- Turns all twenty nozzles of a rotary placement head at once, from one servo.
- Datum: the head's axis, at the lower face of the bearing that carries the ring.
- Bearing: thin section, 116 outside, 8 high. It must not be squeezed.
- Twenty spindle pinions on radius 40, module 0.5, 20 teeth. Raised, they reach from z = 69 to 100. Each can drop 23 mm and must stay in mesh.
- Servo pinion: module 1, 14 teeth, axis at radius 69.5. It has two sprung halves, at z = 62 to 69 and 69 to 77.
- A sprung ring, 113.94 across and 5 thick, removes play at the spindles. It hangs on three M3 shoulder screws at radius 50.5.
- Peak torque 4.1 N m, at up to 2,000 degrees a second.
- Camera lenses stand outside radius 65.
- Two per machine, 800 a year.

The centre distances fix both gears: 180 inner teeth of module 0.5, and 125 outer teeth of module 1. The outer tips reach radius 63.5, just inside the cameras.

Raised and lowered pinions share only z = 69 to 77. The inner teeth therefore sit at 72 to 75, where every spindle stays in mesh. The outer teeth are 12 mm high, so each half of the servo pinion gets about 6 mm. At 4.1 N m the tooth force is 4.1 / 0.0625 = 66 N, which is light for 42CrMo4.

I turn the blank from tube, hob the outside and shape the inside, whose 3 mm teeth are too short to guide a broach. A thin skirt, 3 mm thick, leads down to the bearing. Its seat is 116.05 mm, so retaining compound can hold the bearing without squeezing it. A 114 mm recess under the inner teeth takes the sprung ring, with three M3 threads above it.

The part in build123d (millimetres):

```python
"""Ring gear. Heights are from the machine's floor; the brief's datum lies at z = 972."""

import math
from build123d import *

RING_BEARING_Z = 972
MODULE = 0.5
RING_INNER = 180
BACKLASH = 0.025
OUTER_MODULE = 1
RING_OUTER = 125
RING_TEETH_Z = (1035, 1047)
RING_WEB_Z = 1044
SCISSOR_R = 50.5
SCISSOR_ANGLES = (30, 150, 270)
PITCH = {2: 0.4, 3: 0.5, 4: 0.7, 5: 0.8, 6: 1, 8: 1.25, 16: 2, 20: 2.5}
UP = (0, 0, 1)
CUT = Mode.SUBTRACT
ON_BASE = (Align.CENTER, Align.CENTER, Align.MIN)


def path(points, closed=True):
    """Lines through corners (u, v), or (u, v, radius) where they are rounded."""
    corners, edges, ends = [Vector(p[0], p[1]) for p in points], [], []
    for k, (corner, point) in enumerate(zip(corners, points)):
        r = point[2] if len(point) > 2 else 0
        if not r:
            ends.append((corner, corner, None))
            continue
        a, b = (corners[k - 1] - corner).normalized(), (corners[(k + 1) % len(corners)] - corner).normalized()
        half = math.acos(a.dot(b)) / 2
        start, end = corner + a * (r / math.tan(half)), corner + b * (r / math.tan(half))
        ends.append((start, end, Edge.make_three_point_arc(start, corner + (a + b).normalized() * (r / math.sin(half) - r), end)))
    for k, (_, end, arc) in enumerate(ends if closed else ends[:-1]):
        following = ends[(k + 1) % len(ends)][0]
        edges += [arc] if arc else []
        edges += [Edge.make_line(end, following)] if (following - end).length > 1e-6 else []
    return Wire(edges)


def rods(points, way, d, length, mode=Mode.ADD):
    with Locations(*[Plane(p, z_dir=way).location for p in points]):
        Cylinder(d / 2, length, align=ON_BASE, mode=mode)


def holes(points, way, d, depth):
    rods(points, way, d, depth, CUT)


def tapped(points, way, m, depth, blind=True):
    holes(points, way, m, depth)
    if blind:
        holes(points, way, m - PITCH[m], depth + 2 * PITCH[m])


def turned(profile, mode=Mode.ADD):
    """A profile of (diameter, z) revolved about z."""
    revolve(Plane.XZ * Face(path([(p[0] / 2, *p[1:]) for p in profile])), Axis.Z, mode=mode)


def teeth(count, module=MODULE, inner=False):
    """Involute teeth of 20 degrees with one on +x; for inner teeth, the room between them."""
    pitch, pressure = module * count / 2, math.radians(20)
    base = pitch * math.cos(pressure)
    low, high = (pitch - module, pitch + 1.25 * module) if inner else (pitch - 1.25 * module, pitch + module)
    thick = math.pi * module / 2 + (BACKLASH if inner else -BACKLASH)
    flank = []
    for r in (low, base, pitch, pitch + module / 2, high) if count < 30 else (low, pitch, high):
        roll = math.acos(min(base / r, 1))
        flank.append((r, thick / 2 / pitch + math.tan(pressure) - pressure - math.tan(roll) + roll))
    middle = math.pi / count if inner else 0
    tooth = [(r, middle - a) for r, a in flank] + [(r, middle + a) for r, a in flank[::-1]]
    return [(r * math.cos(a + k * math.tau / count), r * math.sin(a + k * math.tau / count)) for k in range(count) for r, a in tooth]


def scissor_seats():
    """The places of the screws that carry the scissor ring, with x along its turn."""
    return [Rot(0, 0, angle) * Pos(SCISSOR_R, 0, RING_WEB_Z) * Rot(0, 0, 90) for angle in SCISSOR_ANGLES]


low, (rim, top) = RING_BEARING_Z, RING_TEETH_Z
with BuildPart() as part:
    turned([(116.05, low + 0.5), (117, low), (120, low), (120, rim), (114, rim), (114, low + 8), (116.05, low + 8)])
    extrude(Plane.XY.offset(rim) * Face(path(teeth(RING_OUTER, OUTER_MODULE)), [path(teeth(RING_INNER, inner=True))]), top - rim, dir=UP)
    holes([(0, 0, rim)], UP, 114, RING_WEB_Z - rim)
    tapped([seat.position for seat in scissor_seats()], UP, 3, top - RING_WEB_Z, blind=False)

result = part.part
```
